- The single control of a bench instrument: turned to choose, pressed to confirm, often with gloves on.
- Datum: the panel's surface, heights outward, in mm.
- Encoder shaft: 6 D-shaped, its flat 1.5 from the axis, ending at height 11.5.
- The shaft moves in by 0.5 when pressed. A 0.5 thick overlay lies on the panel.
- A metal face disc, 25 across with a spigot 22 × 0.5 on its back, is bonded to the front.
- Loads: 0.01 N m at each detent, 5 N to press.
- It must pull off for service and must not work loose.
- Wiped with water and ethanol.
- 2,000 a year.

The loads are light, so grip and fit decide. The knob is 27 mm across at the foot, moulded in ABS as a hollow cap with walls of about 2 mm, since a solid one would sink at the face. It stands 1.5 mm off the panel, so 0.5 mm remains above the overlay when it is pressed.

The outside tapers 3° and the inside 2°, and both leave the mould in one direction. A shallow recess in the front, 22.2 mm across and 0.5 mm deep, centres the metal disc.

Inside, a 9.5 mm hub holds the shaft. Its D bore is 5.96 mm, slightly under the shaft. A 1.5 mm slit lets the hub open, and a bought spring ring round it closes it again. The grip then comes from steel and does not fade as the plastic creeps, and the knob can still be pulled off.

The model, in FreeCAD:

```python
"""Knob, its foot on z = 0, which lies 1.5 above the panel's surface."""

import FreeCAD as App
import Part
from FreeCAD import Vector
from math import radians, sqrt, tan

KNOB_D = 27
KNOB_H = 11.5
CAP_SPIGOT = (22, 0.5)
KNOB_WALL, HUB_Z, HUB_RING = 1.8, 4, (10.3, 9.5, 3.5)


def slope(angle):
    return tan(radians(angle))


def pin(d, length, draft=0.5):
    """A drafted boss or core pin along +z, d across at z = 0; a negative draft narrows it."""
    return Part.makeCone(d / 2, d / 2 + length * slope(draft), length)


def knob_outside():
    outside = pin(KNOB_D, KNOB_H + CAP_SPIGOT[1], -3)
    recess = Part.makeCylinder(CAP_SPIGOT[0] / 2 + 0.1, 1, Vector(0, 0, KNOB_H))  # centres the metal disc
    return outside.cut(recess)


ceiling = KNOB_H - KNOB_WALL
knob = knob_outside().cut(pin(KNOB_D - 4, ceiling, -2))
hub = pin(HUB_RING[1], ceiling - HUB_Z).translated(Vector(0, 0, HUB_Z))
knob = knob.fuse(hub).removeSplitter()

# a spring ring shuts the slit hub
y0 = 1.5 / 2
y1 = y0 - ceiling * slope(1)
slit = Part.Face(Part.makePolygon([
    Vector(-6, -y0, 0),
    Vector(-6, y0, 0),
    Vector(-6, y1, ceiling),
    Vector(-6, -y1, ceiling),
    Vector(-6, -y0, 0),
])).extrude(Vector(12, 0, 0))
knob = knob.cut(slit).removeSplitter()

# grips the encoder's 6 mm D shaft
r, flat = 2.98, 1.48
x = sqrt(r**2 - flat**2)
left, right = Vector(-x, flat, 0), Vector(x, flat, 0)
shaft = Part.Face(Part.Wire([
    Part.Arc(left, Vector(0, -r, 0), right).toShape(),
    Part.LineSegment(right, left).toShape(),
])).extrude(Vector(0, 0, 10))
knob = knob.cut(shaft).removeSplitter()

result = knob
Part.show(result)
```
